At 35 or 70 rpm this spindle drives a cold saw's 350 × 2.5 mm blade, bore 32 mm, through two 10 mm pins on a 63 mm circle, with 385 N m and 2.2 times that in a jam. Measured from the blade's middle plane into the gearbox, a 60 mm seal sits at 18 to 26 mm, a taper bearing of 45 mm bore at 32 to 52 mm, a gear with an involute-splined bore (26 teeth, module 1.5, 25°) at 61 to 99 mm, then a spacer and a taper bearing of 30 mm bore at 157 to 177 mm, followed by a tab washer, an M30 × 1.5 nut and, at 192 mm, a cover. An 80 mm flange clamps the blade from outside with a left-hand M16 screw, 40 mm long; coolant outside, oil inside, 150 a year.

Everything inside the gearbox goes on from the rear, so the diameters fall that way: 60 mm for the seal, 45 mm for the front bearing, 42 mm over the spline and 30 mm for the rear bearing. One nut then clamps gear, spacer and rear bearing against a shoulder at 61 mm.

The blade sits on a 32 mm stub against an 80 mm flange, 14.75 mm thick. Each drive pin carries 385 / 0.063 = 6,100 N and stands 10 mm deep in it.

The thinnest section under torque is the 35 mm relief in front of the spline. There 385 N m gives 46 MPa, and a jam about 100 MPa. Quenched and tempered 42CrMo4 bears that without further hardening, so the spindle is turned from such bar, the spline shaped and the seats ground. A 50 mm hob would need some 14 mm to run out before the shoulder at 61 mm, and the relief leaves 4 mm; a shaper's cutter ends its stroke in that.

Only the 60 mm land is induction-hardened, to 55 HRC, before it is ground. At the bar's 30 HRC or so, grit in the coolant would soon wear a groove under the seal's lip.

A short taper behind the 60 mm land leads it into the seal's lip. Next to the front bearing a narrow gap lets a puller grip.

The model, in FreeCAD:

```python
"""Spindle."""

import math
import FreeCAD as App
import Part
from FreeCAD import Vector

BOX_Y = (-192, -34)
NOSE_SEAL = (60, 80, 8)
GEAR_Y = (-61, -99)
SPLINE_MODULE, SPLINE_TEETH, SPLINE_ANGLE, SPLINE_PLAY = 1.5, 26, 25, 0.06  # an involute spline holds the spindle's gear
SPLINE_RELIEF = (35, 4)
NOSE_SEAT_Y = -32
BLADE_T = 2.5
BLADE_BORE = 32
FLANGE_D = 80
DRIVE_PCD = 63
ROLLER_FIT = 0.01
TIGHT = 0.02  # off a bore that a pin, bush or bearing is pressed into


def polar(r, angle):
    return Vector(r * math.cos(math.radians(angle)), r * math.sin(math.radians(angle)), 0)


def turned(points):
    """An outline in (radius, z), revolved about z."""
    wire = Part.makePolygon([Vector(0, r, z) for r, z in points + points[:1]])
    return Part.Face(wire).revolve(Vector(0, 0, 0), Vector(0, 0, 1), 360)


def involute_teeth(module, teeth, backlash, angle):
    """The face of a gear with a tooth on +x."""
    r, base = module * teeth / 2, module * teeth / 2 * math.cos(math.radians(angle))
    roll = lambda at: math.degrees(math.sqrt(max(at / base, 1) ** 2 - 1) - math.acos(min(base / at, 1)))
    half = lambda at: 90 / teeth - math.degrees(backlash / 2 / r) + roll(r) - roll(at)
    radii, edges = (r - 1.15 * module, r, r + module), []
    for k in range(teeth):
        a, b = 360 * k / teeth, 360 * (k + 1) / teeth
        rise, fall = [polar(q, a - half(q)) for q in radii], [polar(q, a + half(q)) for q in radii[::-1]]
        arcs = (rise, (rise[2], polar(radii[2], a), fall[0]), fall, (fall[2], polar(r - 1.25 * module, (a + b) / 2), polar(radii[0], b - half(radii[0]))))
        edges += [Part.Arc(*arc).toShape() for arc in arcs]
    return Part.Face(Part.Wire(edges))


def keyseat(wide, long, z, floor):
    slot = Part.makeBox(wide, wide, long, Vector(-wide / 2, floor, z - long / 2))
    corners = [e for e in slot.Edges if e.BoundBox.YLength > wide / 2]
    return slot.makeFillet(wide / 2 - 0.05, corners)


NOSE_BEARING = (45, 75, 20, 20, 15.5)
NOSE_BEARING_T = NOSE_BEARING[2]
ARBOR_THREAD, ARBOR_DRILLED, SPINDLE_THREAD = (-8, 32), 40, (-BOX_Y[0] - 16, -BOX_Y[0] - 4)  # M16 left-hand, M30 x 1.5
TAB_SLOT = (6, 28, SPINDLE_THREAD[1], 12)
SPLINE_SPAN = (SPLINE_RELIEF[1] - GEAR_Y[0], -GEAR_Y[1] - 1)


def hobbed(teeth, span, module, backlash, angle):
    """The gaps between the teeth; on this spindle they are shaped."""
    start, length = span[0], span[1] - span[0]
    gear = involute_teeth(module, teeth, backlash, angle).extrude(Vector(0, 0, length))
    gear.translate(Vector(0, 0, start))
    return Part.makeCylinder(module * (teeth / 2 + 2), length, Vector(0, 0, start)).cut(gear)


def spindle_blank():
    """z = 0 is the blade's middle plane; z runs into the gearbox."""
    face, nose, shoulder, (front, back), (thread, end) = BLADE_T / 2, -NOSE_SEAT_Y, -GEAR_Y[0], SPLINE_SPAN, SPINDLE_THREAD
    land, seat, relief, crest = NOSE_SEAL[0] / 2, NOSE_BEARING[0] / 2, SPLINE_RELIEF[0] / 2, SPLINE_MODULE * (SPLINE_TEETH / 2 + 1)
    return turned([(8, ARBOR_THREAD[0]), (15, ARBOR_THREAD[0]), (BLADE_BORE / 2 - 0.01, ARBOR_THREAD[0] + 1), (BLADE_BORE / 2 - 0.01, face), (FLANGE_D / 2, face), (FLANGE_D / 2, 14), (FLANGE_D / 2 - 2, 16),  # saw arbor 32
                   (land, 16), (land, nose - 5), (land - 1.5, nose - 2), (seat + 4, nose - 2), (seat + 4, nose),  # a taper leads the seal's lip on, and a puller grips in the gap behind the cone
                   (seat + ROLLER_FIT, nose), (seat + ROLLER_FIT, nose + NOSE_BEARING_T + 1), (seat - 0.25, nose + NOSE_BEARING_T + 2), (seat - 0.25, shoulder),
                   (relief, shoulder), (relief, front), (crest, front), (crest, back - 1), (crest - 1, back), (15 + ROLLER_FIT, back),
                   (15 + ROLLER_FIT, thread - 3), (13.8, thread - 3), (13.8, thread), (15, thread), (15, end - 1), (14, end), (0, end), (0, ARBOR_DRILLED), (7, ARBOR_DRILLED - 4.2),
                   (7, ARBOR_THREAD[1]), (8, ARBOR_THREAD[1])])


spindle = spindle_blank()
spindle = spindle.cut(hobbed(SPLINE_TEETH, SPLINE_SPAN, SPLINE_MODULE, SPLINE_PLAY, SPLINE_ANGLE))
for side in (-1, 1):
    spindle = spindle.cut(Part.makeCylinder((10 - TIGHT) / 2, 10, Vector(0, side * DRIVE_PCD / 2, BLADE_T / 2)))
spindle = spindle.cut(keyseat(*TAB_SLOT))

result = spindle
Part.show(result)
```
